Pulp drips from all round a level conical screen, and this part has to catch it and lead it off to one side, into a shallow dish on the table. It hangs on the strainer and comes off by hand.

Datum: a point on the screen's axis, 95 mm above the table. Toward the body, the holes end 49 mm away, a collar 67 mm across follows from 54 to 64 mm, and then a round iron neck of r = 30 is free from 65 to 71 mm. Toward the tip, the holes end 60 mm away, and a round steel neck of r = 15.4 runs from 63 to 69 mm. Those two necks are the only places to hold on to. The outlet should be able to drop to the table or rest on a dish's rim. Acid juice, frequent washing, 20,000 a year.

Two round necks on one axis suggest hooks that snap on and also act as hinges. The chute can then swing until its lip rests on the table, at a slope of 19 degrees, or on a low dish.

Polypropylene is flexible and suits food. The wall is 1.8 mm with 1.5 degrees of draft. The trough is about 130 mm long inside, so it reaches past the holes at both ends, and its floor clears the collar by about 10 mm. Toward the outlet the sides draw in, and a gutter 21 mm wide and 2.5 mm deep leads to a rounded lip 154 mm from the axis.

The hooks are solid with the end walls, 5.5 mm thick round the large neck and 5 mm round the small one. They are open over 71 and 109 degrees, toward the outlet. A slide in the mould forms each. The larger one is strained most as it goes on, since its 35 mm opening must pass a 60 mm neck, so it needs cycling on first samples.

The part in FreeCAD (millimetres):

```python
"""Chute."""

import FreeCAD as App
import Part
from FreeCAD import Vector
from math import atan2, cos, hypot, radians, sin, tan

NECK_R = 30
CONE_L = 120
CONE_R0 = 25.5
CONE_R1 = 14
CONE_T = 0.5
WELD_GAP = 0.1
SPOUT_T = 0.6
SPOUT_LAP = 2.5
CHUTE_W = 135
CHUTE_BACK = 60
CHUTE_RIM = -1.5
CHUTE_FLOOR = -45.5
CHUTE_WALL, CHUTE_DRAFT, FLOOR_FILLET, BACK_FILLET, CHEEK_FILLET = 1.8, 1.5, 7, 10, 30
CHEEK_Y, CHEEK_ANGLE, CHEEK_LEAN, DROP_Y, LIP_Y, LIP_R, LIP_L = -58, 25, 11, -82, -154, 42, 7
GUTTER_W, GUTTER_DEPTH, GUTTER_Y, GUTTER_R, GUTTER_SLOPE = 21, 2.5, -75, 6, 35
HOOK_W, HOOK_END, HOOK_LEAD, HOOK_PLAY = 3.4, 116, 136, 0.05


def slope(angle):
    return tan(radians(angle))


CONE_SLOPE = (CONE_R0 - CONE_R1) / CONE_L
SPOUT_R = CONE_R1 + SPOUT_LAP * CONE_SLOPE + CONE_T + WELD_GAP / 2 + SPOUT_T
HOOKS = ((1, NECK_R, 5.5, 187, 160), (-1, SPOUT_R, 5, 225, 135))  # side, radius gripped, thickness, angles of the lower jaw's end and of its lead-in


def near(part, *points):
    """The edge nearest to each point."""
    return [min(part.Edges, key=lambda edge: edge.CenterOfMass.distanceToPoint(Vector(*point))) for point in points]


def polar(r, angle):
    return Vector(0, r * cos(radians(angle)), r * sin(radians(angle)))


def rectangle(width, length, y, z):
    """A level rectangle, centred on (0, y, z)."""
    x0, x1, y0, y1 = -width / 2, width / 2, y - length / 2, y + length / 2
    corners = [Vector(x0, y0, z), Vector(x1, y0, z), Vector(x1, y1, z), Vector(x0, y1, z)]
    return Part.makePolygon(corners + corners[:1])


def chute_shape(inset):
    """The trough's outside, or its hollow when inset by the wall; both run on past rim and lip. The origin is on the screen's axis."""
    floor, front = CHUTE_FLOOR + inset, LIP_Y - 10
    side = CHUTE_W / 2 + floor * slope(CHUTE_DRAFT)
    back = CHUTE_BACK - inset
    width, length = 2 * (side - inset), back - front
    spread = -4 * floor * slope(CHUTE_DRAFT)
    middle = (front + back) / 2
    trough = Part.makeLoft(
        [rectangle(width, length, middle, floor), rectangle(width + spread, length + spread, middle, -floor)],
        True,
        True,
    )
    lean, turn = radians(CHEEK_LEAN), radians(CHEEK_ANGLE)
    for way in (1, -1):
        outward = Vector(way * cos(lean) * cos(turn), -cos(lean) * sin(turn), -sin(lean))
        cheek = Part.makeBox(600, 600, 300, Vector(-300, -300, -inset))
        cheek.Placement = App.Placement(Vector(way * side, CHEEK_Y, floor), App.Rotation(Vector(0, 0, 1), outward))
        trough = trough.cut(cheek)
    trough = trough.makeFillet(CHEEK_FILLET - inset, near(trough, (side, GUTTER_Y, 0), (-side, GUTTER_Y, 0)))
    trough = trough.makeFillet(BACK_FILLET - inset, near(trough, (side, CHUTE_BACK, 0), (-side, CHUTE_BACK, 0)))
    bottom = min(trough.Faces, key=lambda face: face.CenterOfMass.z)
    # all but the front edge
    floor_edges = sorted(bottom.Edges, key=lambda edge: edge.CenterOfMass.y)[1:]
    trough = trough.makeFillet(FLOOR_FILLET - inset, floor_edges)

    gutter_l = GUTTER_Y - front - CHUTE_WALL
    # joins the centres of the corner arcs
    core = rectangle(
        GUTTER_W + CHUTE_WALL - inset - 2 * GUTTER_R,
        gutter_l - 2 * GUTTER_R,
        GUTTER_Y + (CHUTE_WALL - inset) / 2 - gutter_l / 2,
        floor,
    )
    gutter_top = core.makeOffset2D(GUTTER_R)
    gutter_bottom = core.makeOffset2D(GUTTER_R - GUTTER_DEPTH * slope(GUTTER_SLOPE))
    gutter_bottom = gutter_bottom.translated(Vector(0, 0, -GUTTER_DEPTH))
    gutter = Part.makeLoft([gutter_top, gutter_bottom], True, True)
    return trough.fuse(gutter)


def above_chute_rim():
    """All that lies over the rim, which is level as far as DROP_Y and then sweeps down to the lip."""
    low, far = CHUTE_FLOOR + CHUTE_WALL + 0.5, 250
    run, drop = DROP_Y - LIP_Y - LIP_L, CHUTE_RIM - low
    half = atan2(drop, run)  # half the angle of the sweep
    r = hypot(run, drop) / (2 * sin(half))
    start = Vector(-far, DROP_Y, CHUTE_RIM)
    middle = Vector(-far, DROP_Y - r * sin(half), CHUTE_RIM - r * (1 - cos(half)))
    end = Vector(-far, LIP_Y + LIP_L, low)
    sweep = Part.Arc(start, middle, end).toShape()
    rest = Part.makePolygon(
        [
            end,
            Vector(-far, -far, low),
            Vector(-far, -far, far),
            Vector(-far, far, far),
            Vector(-far, far, CHUTE_RIM),
            start,
        ]
    )
    return Part.Face(Part.Wire([sweep] + rest.Edges)).extrude(Vector(2 * far, 0, 0))


chute = chute_shape(0).cut(above_chute_rim())
for side, r, thickness, end, lead in HOOKS:
    wall = Vector(side * (CHUTE_W / 2 - CHUTE_WALL + HOOK_W), 0, 0)
    inward = Vector(-side, 0, 0)
    depth = 2 * HOOK_W
    tip, tip_lead, jaw, jaw_lead = (polar(r, angle) for angle in (HOOK_END, HOOK_LEAD, end, lead))
    mouth = [Vector(0, 0, 0), tip, tip + tip_lead, jaw + jaw_lead * 1.5, jaw, Vector(0, 0, 0)]
    mouth = Part.Face(Part.makePolygon([wall + point for point in mouth]))
    chute = (
        chute.fuse(Part.makeCylinder(r + thickness, depth, wall, inward))
        .cut(Part.makeCylinder(r + HOOK_PLAY, depth, wall, inward))
        .cut(mouth.extrude(inward * depth))
    )
chute = chute.cut(chute_shape(CHUTE_WALL))

lip_z = CHUTE_FLOOR - FLOOR_FILLET
lip = Part.makeBox(CHUTE_W, LIP_R, 2 * FLOOR_FILLET, Vector(-CHUTE_W / 2, LIP_Y - LIP_R * 3 / 4, lip_z))
lip = lip.cut(Part.makeCylinder(LIP_R, 2 * FLOOR_FILLET, Vector(0, LIP_Y + LIP_R, lip_z)))
chute = chute.cut(lip)

result = chute.removeSplitter()
Part.show(result)
```
